On a tipping shaft, a lever arm 8 mm thick is driven through a parallel key. The arm alone bears on too short a length of that key, so it needs a partner plate that takes half the torque.

- Shaft: 12 mm, key 4 mm wide and 14 mm long, standing 1.5 mm proud. Half the key's length lies in the arm and half in this part.
- Along the shaft, a 16 mm shoulder and the arm's face leave 8 mm; the arm may end up 0.5 mm to either side.
- A 6 mm dowel pin, 14 mm long, sits in the arm 25 mm from the shaft's axis, in line with the key, and should be tight in both pieces.
- Torque in the arm: up to 21 N m, reversing.
- A sensor stands 40 mm from the axis on the pin's side.

Dry and indoors; 2,000 a year.

On the arm's 7 mm of key alone, 21 N m would press with 3,500 N on 10.5 mm2, or 333 MPa. With this plate beside it the area doubles and the pressure falls to 167 MPa.

Half the torque, 10.5 N m, reaches it through the pin: 10.5 / 0.025 = 420 N, or 10 MPa on the 7 mm of pin in this plate. The plate can therefore be small. It is a 13 mm radius round the shaft and an 8 mm radius round the pin, joined by tangents. At least 5 mm of metal is left outside keyway and pin hole, and the tip ends 33 mm from the axis, clear of the sensor.

I cut it by laser from 8 mm C45 plate, which fills the gap without machining its faces as long as it measures 7.5 to 8.5 mm. Ordinary hot-rolled plate may be thicker, so the order must state these limits. The bore is reamed to 12.03 mm and the pin hole to 5.98 mm, then the keyway is broached. Blackening is enough in dry air.

CAD program (CadQuery, mm):

```python
"""Arm crank."""

import math
import cadquery as cq

SHAFT_D = 12
SPACER_PLAY = 0.03
SLIP_BORE_D = SHAFT_D + SPACER_PLAY
DOWEL_GRIP = 0.02
KEY_W = 4
KEYWAY_TO = 7.8
PIN_D = 6
ARM_PIN_AT = 25
CRANK_TIP_R = 8
SECTOR_T = 8
SECTOR_HUB_R = 13


def keyed_bore(d, key_w, key_to):
    bore = cq.Workplane("XY").circle(d / 2).extrude(SECTOR_T)
    key = cq.Workplane("XY").center(key_to / 2, 0).rect(key_to, key_w).extrude(SECTOR_T)
    return bore.union(key)


def hub_holes():
    """The keyed bore and the pin hole that crank and arm have in common."""
    pin = (
        cq.Workplane("XY")
        .center(ARM_PIN_AT, 0)
        .circle((PIN_D - DOWEL_GRIP) / 2)
        .extrude(SECTOR_T)
    )
    return keyed_bore(SLIP_BORE_D, KEY_W, KEYWAY_TO).union(pin)


def crank_blank():
    angle = math.acos((SECTOR_HUB_R - CRANK_TIP_R) / ARM_PIN_AT)
    c, s = math.cos(angle), math.sin(angle)
    return (
        cq.Workplane("XY")
        .moveTo(ARM_PIN_AT + CRANK_TIP_R * c, -CRANK_TIP_R * s)
        .threePointArc(
            (ARM_PIN_AT + CRANK_TIP_R, 0),
            (ARM_PIN_AT + CRANK_TIP_R * c, CRANK_TIP_R * s),
        )
        .lineTo(SECTOR_HUB_R * c, SECTOR_HUB_R * s)
        .threePointArc((-SECTOR_HUB_R, 0), (SECTOR_HUB_R * c, -SECTOR_HUB_R * s))
        .close()
        .extrude(SECTOR_T)
    )


result = crank_blank().cut(hub_holes())
```
